Solder paste with grains up to 45 µm, at 0.4 MPa, is shut off where a 3 mm steel needle with a 60 degree point, cut to a 0.8 mm flat, presses into this part. It sits at the bottom of a 6.00 mm bore in a steel outlet, with 5 mm from the bore's floor to the level at which the needle's cone begins to enter, and a 2 mm passage leads on below. The needle lifts 0.5 mm up to five times a second and closes with up to 125 N; the part wears, so the user must be able to push it out through the passage, and 600 a year are needed besides spares.

Between two metal faces, solder grains would be flattened and build up. Acetal gives way around a trapped grain, is little affected by flux and turns cleanly from rod.

The cone has the needle's 60 degrees, so they meet over a band and not on a line. It narrows from 2.8 to 1.2 mm, a projected area of π(1.4² − 0.6²) = 5.0 mm². At 125 N that means 25 MPa, below acetal's yield but enough for slow creep, which is one reason to make the seat replaceable. At full lift the gap is 0.5 x sin 30° = 0.25 mm, over five grains wide.

The outside is 6.06 mm, a 0.06 mm press fit that holds and seals without a ring. A chamfer at the lower end leads it in. The 1.2 mm bore is smaller than the 2 mm passage, so a pin from below catches the seat's rim and drives it out.

CAD program (build123d, mm):

```python
"""Valve seat. A wearing part, coned to the needle's point; a pin through the outlet's nose pushes it out"""

import math
from build123d import *

LEAD_IN = 0.5
SEAT_D = 6
SEAT_H = 5
SEAT_BORE = 1.2
SEAT_MOUTH = 2.8
SEAT_ANGLE = 60
CONE_RISE = 1 / math.tan(math.radians(SEAT_ANGLE / 2))


def outline(points):
    """A sketch through corners (x, y) or (x, y, radius)."""
    if sum(a[0] * b[1] - b[0] * a[1] for a, b in zip(points, [*points[1:], points[0]])) < 0:
        points = points[::-1]
    with BuildSketch() as s:
        Polygon(*[p[:2] for p in points], align=None)
        for x, y, r in (p for p in points if len(p) == 3):
            fillet(s.vertices().sort_by_distance((x, y, 0))[0], r)
    return s.sketch


SEAT_PRESS = SEAT_D + 0.06
SEAT_SIDE = [(SEAT_PRESS / 2 - 0.3, 0), (SEAT_PRESS / 2, LEAD_IN), (SEAT_PRESS / 2, SEAT_H)]
points = [(SEAT_BORE / 2, 0), *SEAT_SIDE, (SEAT_MOUTH / 2, SEAT_H), (SEAT_BORE / 2, SEAT_H - (SEAT_MOUTH - SEAT_BORE) / 2 * CONE_RISE)]

with BuildPart() as p:
    revolve(Plane.XZ * outline(points), Axis.Z)

result = p.part
```
